A bundle of tubes and cables, 8 mm thick, winds and unwinds as a tower turns. This part surrounds the coil and hangs under the base's cover. Datum: tower axis, and the plane of three M3 standoff ends; angles anticlockwise from above.

- Standoffs: radius 79 mm, at 90°, 210° and 330°.
- Inside turns a hub of 26 mm radius that reaches 50 mm below the datum plane. The bundle is clipped to it at a radius of 31 mm, 22 mm below the plane.
- The coil holds 660 mm of bundle and varies from 1.9 to 2.8 turns.
- The bundle leaves near the bottom, on a tangent that touches a 64 mm radius at 60° and runs clockwise. A clip holds it 46 mm along; the clip's M4 screw is 13 mm outward from the bundle.
- Six posts, 12 mm thick, stand on a 78 mm radius from 0°. Room below the datum plane: 60 mm.
- The coil should be visible for checking. 200 a year.

At its loosest the coil has 1.9 turns: 660 mm / (2π × 1.9) is a mean radius of 55 mm. It starts on the hub at 31 mm, so the rest lies further out: one turn that opens from 31 to 64 mm and 0.9 turns at 64 mm have that mean, (47.5 + 0.9 × 64) / 1.9 = 55 mm. Outside, the coil is then 68 mm. The posts leave 72 mm. I make the drum 71 mm outside and 69 mm inside, which uses the room. This leaves the bundle only 1 mm, so at its loosest it may rest on the wall for about a turn, and slides along it.

It is 54 mm deep with a 2 mm floor, so the floor clears the hub by 2 mm and carries the coil.

A deep cup with ears and a side exit would need a mould. For 200 a year I print it in PETG, standing on its floor; only the three ears need supports. Walls are 2 mm, and the ears 3 mm under their screws.

The exit is a slot about 43 mm wide in the wall, placed along the tangent and open up to the rim. The drum can thus be lifted over a bundle that is already wound, and the coil shows through it. A tongue from the floor carries the clip, with a 4.5 mm hole.

The part in build123d (millimetres):

```python
"""Loom drum. The coil lies on its floor and opens against its wall. The exit slot is open at the rim, and shows the coil.
The origin is on the tower axis at the floor's underside; the datum plane is the ears' top, at z = 54."""

from build123d import *

CLEAR = {2.5: 2.9, 3: 3.4, 4: 4.5, 5: 5.5, 6: 6.3, 8: 8.3, 16: 16.3}  # clearance holes by thread; from M6 on, for panel fittings
STANDOFF_H = 8  # press-in standoffs M3, from the sheet's far face
FOOT_H = 15
BASE_H = 87
TOP_Z = FOOT_H + BASE_H
CLIP_T = 1.2
CLIP_SCREW = 13
LOOM_D = 8
HUB_R = 26
PRINT_WALL, PRINT_SEAT = 2, 3  # wall, floor and the clip's tongue; ears
DRUM_R, DRUM_Z, DRUM_EAR_R, DRUM_EAR_W, DRUM_EARS = 71, 40, 79, 10, (90, 210, 330)
DRUM_H = TOP_Z - STANDOFF_H - DRUM_Z
COIL_R = (HUB_R + CLIP_T + LOOM_D / 2, 44, 64)
EXIT_ANGLE, EXIT_SLOT, EXIT_CLIP = 60, (8, 50), 46  # the loom leaves the drum on a tangent: its slot and clip along that line
UP = (Align.CENTER, Align.CENTER, Align.MIN)


def polar(r, angle, z=0):
    return Vector(r, 0, z).rotate(Axis.Z, angle)


def ring(r, angles=range(0, 360, 60)):
    return [polar(r, angle) for angle in angles]


EXIT = Rot(0, 0, EXIT_ANGLE) * Pos(COIL_R[2], 0)  # the loom runs along its -y

start, end = EXIT_SLOT
with BuildPart() as drum:
    Cylinder(DRUM_R, DRUM_H, align=UP)
    with BuildSketch(Plane.XY.offset(DRUM_H)):
        for angle in DRUM_EARS:
            SlotCenterPoint(polar(DRUM_R, angle), polar(DRUM_EAR_R, angle), DRUM_EAR_W)
        with Locations(*ring(DRUM_EAR_R, DRUM_EARS)):
            Circle(CLEAR[3] / 2, mode=Mode.SUBTRACT)
    extrude(amount=-PRINT_SEAT)
    with BuildSketch(), Locations(EXIT * Pos(0, -EXIT_CLIP)):
        SlotCenterPoint((0, 0), (CLIP_SCREW, 0), 14)
        with Locations((CLIP_SCREW, 0)):
            Circle(CLEAR[4] / 2, mode=Mode.SUBTRACT)
    extrude(amount=PRINT_WALL)
    with Locations((0, 0, PRINT_WALL)):
        Cylinder(DRUM_R - PRINT_WALL, DRUM_H, align=UP, mode=Mode.SUBTRACT)
        with Locations(EXIT * Pos(0, -(start + end) / 2)):
            Box(3 * LOOM_D, end - start, DRUM_H, align=UP, mode=Mode.SUBTRACT)

result = drum.part
```
